This plate carries the rear bearings of a dial gauge's gear train and the rotating dial rim. Positions are from the dial's centre, x towards the scriber and z up, in mm. Two 6.03 mm bushes press in at (2.85, ±13.5). Steel pivots of 1.96 mm run at (0, 0), (8.81, 0.89) and (-7.70, -4.37). Three 4.03 mm posts press in at 21.5 radius, at 0° and ±122°. Two M2.5 x 8 screws come through a 4 mm housing wall at (-3, ±20.5). The rim's 53 mm bore turns round the plate. Behind the plate, against the housing, a ring of 0.8 mm wire rests on a 49.4 mm diameter and presses outwards on the rim. Loads are light, the place is dusty, and 3,000 are needed a year.

Everything here depends on hole positions, so one piece holds all the rear bearings. I turn it from free-cutting brass and make the holes on the mill in one set-up. Brass lets the steel pivots run directly in 2 mm holes at these light loads.

The plate is 4 mm thick. The 8 mm screws pass 4 mm of housing wall, which leaves 4 mm of thread here, and the pressed bushes and posts get nearly the same length to stand square. The outside is 52.9 mm, so the dial rim turns on it with 0.1 mm of play. At the back a rebate of 49.4 mm diameter and 1.3 mm depth houses the 0.8 mm wire ring between plate and housing, so the ring needs no fixing of its own.

CAD program (CadQuery, mm):

```python
"""Movement plate. The origin is the dial's centre on the rear face; z runs forward from the housing, and up on the gauge is -y."""

from math import acos, atan2, cos, degrees, hypot, radians, sin

import cadquery as cq


class Gear:
    def __init__(self, module, teeth, shift=0):
        self.module = module
        self.teeth = teeth
        self.shift = shift

    @property
    def r(self):
        return self.module * self.teeth / 2


def polar(r, angle):
    return r * cos(radians(angle)), r * sin(radians(angle))


COLUMN_X = 16
PINION = Gear(0.5, 12, 0.3)
RACK_R = 7
PINION_X = COLUMN_X - RACK_R - PINION.r - PINION.shift * PINION.module
DIAL_GEAR, MIDDLE_PINION, MIDDLE_GEAR, POINTER_PINION = Gear(0.3, 77), Gear(0.3, 16), Gear(0.3, 47, -0.3), Gear(0.3, 12, 0.3)
DIAL_X, ARBOR_Z, FIRST_MESH, LAST_MESH = 3, 13.5, DIAL_GEAR.r + MIDDLE_PINION.r, MIDDLE_GEAR.r + POINTER_PINION.r
ARBORS, ARBOR_R = [(PINION_X - DIAL_X, z) for z in (ARBOR_Z, -ARBOR_Z)], hypot(PINION_X - DIAL_X, ARBOR_Z)
MIDDLE_ANGLES = [degrees(atan2(z, x) - acos((LAST_MESH**2 + ARBOR_R**2 - FIRST_MESH**2) / (2 * LAST_MESH * ARBOR_R))) for x, z in ARBORS]
MIDDLES = [polar(LAST_MESH, a) for a in MIDDLE_ANGLES]
PIVOTS, POSTS, DIAL_SCREWS = [(0, 0), *MIDDLES], [polar(21.5, a) for a in (0, 122, -122)], [(-DIAL_X, z) for z in (-20.5, 20.5)]
PLATE_D = 52.9
PLATE_T = 4
PLATE_REBATE = (49.4, 1.3)
POST_HOLE = 4
PIVOT_D = 2
SLEEVE_HOLE = 6
PLATE_HOLES = {SLEEVE_HOLE: ARBORS, PIVOT_D: PIVOTS, POST_HOLE: POSTS}

rebate_d, rebate_t = PLATE_REBATE
plate = (
    cq.Workplane("XY")
    .circle(rebate_d / 2)
    .extrude(rebate_t)
    .faces(">Z")
    .workplane()
    .circle(PLATE_D / 2)
    .extrude(PLATE_T - rebate_t)
    .faces("<Z or >Z")
    .edges()
    .chamfer(0.2)
)

for hole, places in (PLATE_HOLES | {2.5: DIAL_SCREWS}).items():
    plate = (
        plate.faces(">Z")
        .workplane(origin=(0, 0, 0))
        .pushPoints([(x, -z) for x, z in places])
        .hole(hole)
    )

result = plate
```
